- Links a crank pin to the head of a bench mixer. It moves round a 4 mm circle at 3,000 rpm without turning itself.
- Datum: underside of the lower bearing, on the pin's axis.
- Two bearings, 19 mm outside and 6 mm wide, stacked from z = 0 to 12. The centrifugal load of 28 N turns round their outer rings.
- The pin's washer (10 mm across) and screw head reach z = 15.2.
- A flat plate closes the underside: three M3 screws at 12.5 mm radius.
- A rubber neck, 31 mm bore and 2.5 mm thick with a 0.6 mm bead at 20 mm radius, is clamped above that plate.
- A platform sits on top at z = 16.5: 15.9 mm spigot, 1.5 mm long, and three M3 screws at 12.5 mm radius.
- A fixed opening of 20 mm radius, centred on the motor, spans z = 9 to 14.5.
- Yearly need: 3,000.

Mass here has to be balanced elsewhere, so the housing is aluminium, turned from bar.

Because the load runs round the outer rings, a sliding fit would let them creep. The seat is bored to 19 N7 (18.972 to 18.993 mm) for a press fit, 12 mm deep against a shoulder. Above it, a 16 mm bore clears the pin's washer and takes the platform's spigot.

The barrel is 31 mm across. With 2 mm of orbit it reaches 17.5 mm, which leaves 2.5 mm in the fixed opening. A 44 mm flange, 2 mm thick, starts 2.5 mm above the underside. That gap is the rubber neck's own thickness, so closing the plate squeezes only the bead.

Both ends have three blind M3 holes, drilled 9 mm deep. Two such depths exceed the 16.5 mm height, so the upper three are turned 60° from the lower three.

The model, in build123d:

```python
"""Bearing housing. Takes both bearings; z = 0 is their underside."""

from math import radians, tan
from build123d import *

BEARING_D = 19
BEARING_W = 6
BEARINGS = 2
STACK = BEARINGS * BEARING_W
HOUSING_THREAD = (3, 7.5, 2.5, 9)
HOUSING_D, HOUSING_H, HOUSING_BORE, HOUSING_SCREW_R, SEAT_D = 31, 16.5, 16, 12.5, BEARING_D - 0.015
FLANGE_D = 44
FLANGE_T = 2
RETAINER_SCREWS_AT = 30
PLATFORM_SCREWS_AT = 90
BOOT_GAP = 2.5
UP = (Align.CENTER, Align.CENTER, Align.MIN)
FLIP = Rot(180, 0, 0)


def slope(angle):
    return tan(radians(angle))


def blind_hole(d, depth, drill_d, drill_depth):
    """A tapped hole down from z = 0, with the drill's point under it."""
    point = drill_d / 2 / slope(59)
    outline = [(0, 0), (d / 2, 0), (d / 2, -depth), (drill_d / 2, -depth), (drill_d / 2, -drill_depth), (0, -drill_depth - point)]
    return Solid.revolve(Face(Wire.make_polygon([(r, 0, z) for r, z in outline])), 360, Axis.Z)


with BuildPart() as housing:
    Cylinder(HOUSING_D / 2, HOUSING_H, align=UP)
    with Locations((0, 0, BOOT_GAP)):
        Cylinder(FLANGE_D / 2, FLANGE_T, align=UP)
    Cylinder(HOUSING_BORE / 2, HOUSING_H, align=UP, mode=Mode.SUBTRACT)
    Cylinder(SEAT_D / 2, STACK, align=UP, mode=Mode.SUBTRACT)
    rims = housing.edges().filter_by(GeomType.CIRCLE)
    chamfer([*rims.group_by(Axis.Z)[0], *rims.group_by(Axis.Z)[-1], rims.group_by(SortBy.RADIUS)[-1].sort_by(Axis.Z)[0]], 0.5)
    with PolarLocations(HOUSING_SCREW_R, 3, RETAINER_SCREWS_AT), Locations(FLIP):
        add(blind_hole(*HOUSING_THREAD), mode=Mode.SUBTRACT)
    with Locations((0, 0, HOUSING_H)), PolarLocations(HOUSING_SCREW_R, 3, PLATFORM_SCREWS_AT):
        add(blind_hole(*HOUSING_THREAD), mode=Mode.SUBTRACT)

result = housing.part
```
